- Link between shoulder and elbow joints of a robot arm that carries 7 kg.
- The joints' socket faces are 220 mm apart, coaxial, 112 mm across. A silicone band, 117 mm across and 11 mm wide, covers each socket's screws and ends at the link's shoulder.
- Each socket, measured from its face: bore 100 to a depth of 9.5, then a 30° cone to bore 98.5, total depth 18 mm. An O-ring 96 × 1.5 seals in the smaller bore.
- Twelve countersunk radial holes for M4 × 12 screws lie 5.75 mm from each face, on a 112 mm outside diameter. A 4.06 mm slot midway between two of them takes a 4 mm dowel.
- Three 2.6 mm leads with their plugs pass through.
- Peak bending moment 204 N m.
- Indoors, coffee splashes; no liquid may reach the leads.
- 100 a year.

Everything about this link is round, so it is turned from 6061-T6 tube, then drilled and tapped. A casting would need a pattern and still have to be turned at both ends.

The bore is 80 mm throughout. Outside, the link flares from 116 mm at the sockets to a waist of 86, which leaves a 3 mm wall. At 204 N m that section sees 13 MPa.

Each end has a 17.5 mm spigot with 0.06 mm of play. It steps down with the socket, so the O-ring passes the screw holes unsqueezed and seals only in the 98.5 bore, where it is squeezed by 17%.

The twelve M4 threads at each end are blind, because a through hole would lead liquid past the seal. At peak moment the most loaded screw carries 4 × 204 / (12 × 0.1) = 680 N. A pressed dowel in each spigot sets the angle.

The model, in CadQuery:

```python
"""Upper arm tube. Its origin lies midway between the two socket faces, and z runs along its axis."""

from math import radians, tan
import cadquery as cq

UPPER_ARM = 360
PITCH = {2: 0.4, 2.5: 0.45, 3: 0.5, 4: 0.7, 5: 0.8, 6: 1, 8: 1.25, 12: 1.75}


class Large:
    """Sizes of the arm's joints 1 to 3 and of the link between two of them."""
    d = 116
    neck_x = 70
    collar_d, collar = 112, 11.5
    socket_d, socket = 100, 18
    radial_m, radial_l = 4, 12
    waist, tube_bore, flare = 86, 80, 40


RADIAL_N, SCREW_SUNK = 12, 0.3  # the screws of a link's socket lie under its band
PEG_D = 4
PEG_DEEP = 5.5
SLIP = 0.06
PRESSED = 0.03
LEAD_IN = 0.5
GROOVE_W = 2
GROOVE_DEEP = 1.25
GROOVE_AT = 12
SEAL_STEP, SEAL_AT, SEAL_CONE = 0.75, 9.5, 30  # beyond screw holes and slot the socket narrows by a cone, so the O-ring passes them unsqueezed
SEAL_CONE_L = SEAL_STEP / tan(radians(SEAL_CONE))


def seal_d(s):
    """The bore in which a socket's O-ring seals."""
    return s.socket_d - 2 * SEAL_STEP


def sink(s, z, d, deep):
    """A cutter for a hole that runs inward from the spigot's surface on the x axis."""
    return cq.Workplane("YZ", origin=(s.socket_d / 2, 0, z)).circle(d / 2).extrude(-deep)


def tapped(s, z, m, deep, pitches=3):
    """A blind thread; its tap drill goes so many pitches deeper."""
    return sink(s, z, m, deep).union(sink(s, z, tap_drill(m), deep + pitches * PITCH[m]))


def tap_drill(m):
    return round(m - PITCH[m] + 0.001, 2 if m < 3 else 1)


def radial_thread(s):
    """A link tube's threads are blind, so that none passes the O-ring by: size, depth, and the drill's pitches beyond."""
    return s.radial_m, round(s.radial_l + SCREW_SUNK - (s.collar_d - s.socket_d) / 2 + 1.5 * PITCH[s.radial_m], 2), 1.6


def spigot_outline(s, z, way, length):
    """Points along a spigot from its root at z: the step down to the sealing land, the O-ring's groove, then the lead-in."""
    r, land, groove, step = (s.socket_d - SLIP) / 2, (seal_d(s) - SLIP) / 2, seal_d(s) / 2 - GROOVE_DEEP, SEAL_AT - LEAD_IN
    along = [(r, 0), (r, step), (land, step + SEAL_CONE_L), (land, GROOVE_AT), (groove, GROOVE_AT), (groove, GROOVE_AT + GROOVE_W), (land, GROOVE_AT + GROOVE_W), (land, length - 1), (land - 1, length)]
    return [(x, z + way * a) for x, a in along]


def link_outline(s, length):
    """The upper half of a waisted link between two sockets, from the flare's wide end round by the bore to the waist."""
    top, end = length / 2, length / 2 + s.socket - 0.5
    return [(s.d / 2, top - 4), (s.d / 2, top), *spigot_outline(s, top, 1, s.socket - 0.5), (s.tube_bore / 2, end), (s.tube_bore / 2, 0), (s.waist / 2, 0), (s.waist / 2, top - 4 - s.flare)]


def link(s, length):
    outline = link_outline(s, length)
    (x0, z0), (x1, z1) = outline[0], outline[-1]
    turn = ((x0 + x1) / 2, (z0 + z1) / 2)

    profile = cq.Workplane("XZ").moveTo(*outline[0])
    for point in outline[1:]:
        profile = profile.lineTo(*point)
    half = (
        profile
        .tangentArcPoint(turn, relative=False)
        .tangentArcPoint(outline[0], relative=False)
        .close()
        .revolve(360, (0, 0, 0), (0, 1, 0))
    )

    z = (length + s.collar) / 2
    thread = tapped(s, z, *radial_thread(s))
    for k in range(RADIAL_N):
        half = half.cut(thread.rotate((0, 0, 0), (0, 0, 1), (180 + 360 * k) / RADIAL_N))
    half = half.cut(sink(s, z, PEG_D - PRESSED, PEG_DEEP))
    return half.mirror("XY", union=True)


UPPER_TUBE = UPPER_ARM - 2 * Large.neck_x

result = link(Large, UPPER_TUBE)
```
